Inside the rubber hub of a vacuum suction cup, something stiff has to spread the pull of the load and pass it to a central steel boss. Design that piece. Heights are from the top face of the boss's flange, z = 0, on the boss's axis.

- Boss: flange 17 mm across below z = 0. Above it, a straight knurl 15.38 mm over its teeth up to z 2.5, then a 15 mm shank that the piece must pass over.
- Rubber: 50 mm across, from z −4 to z 6.7. At least 2 mm of it must cover the piece all round.
- Pull: 260 N towards the flange, at worst all at the outer edge.
- Torque: 5 N·m between rubber and boss when the cup is screwed together.
- The rubber must stay on even if its bond opens.
- Quantity: 20,000 a year.

A flat disc does this, and at this quantity a compound die pays: it pierces and blanks in one stroke, so the holes stay true to the rim.

At 43 mm across, the disc leaves 3.5 mm of rubber at its edge. With 260 N on the rim, bending is worst where the disc leaves the flange: 6 × 260 × 13 / (2π × 8.5 × 1.5²) = 169 MPa at 1.5 mm thick. S355 has twice that. At 1 mm the stress would be 380 MPa, and the disc would yield.

The 15.3 mm bore slips over the shank and is pressed 0.08 mm tight on the knurl, whose teeth carry the torque. Six 4 mm holes let rubber flow through and lock the disc without relying on the bond. They sit on a 30 mm circle, well outside the most stressed section.

The part in build123d (millimetres):

```python
"""Insert plate."""

from build123d import *

BOSS_D = 15
PLATE_D, PLATE_T = 43, 1.5
PLATE_BORE = BOSS_D + 0.3  # slips over the shank; its rounded side goes first, and clears the radius at the flange
KEY_HOLES, KEY_HOLE_D, KEY_CIRCLE_D = 6, 4, 30  # rubber flows through them and locks the plate

# Buried in the hub, which it keeps flat under load
with BuildPart() as plate:
    with BuildSketch():
        Circle(PLATE_D / 2)
        Circle(PLATE_BORE / 2, mode=Mode.SUBTRACT)
        with PolarLocations(KEY_CIRCLE_D / 2, KEY_HOLES):
            Circle(KEY_HOLE_D / 2, mode=Mode.SUBTRACT)
    extrude(amount=PLATE_T)

result = plate.part
```
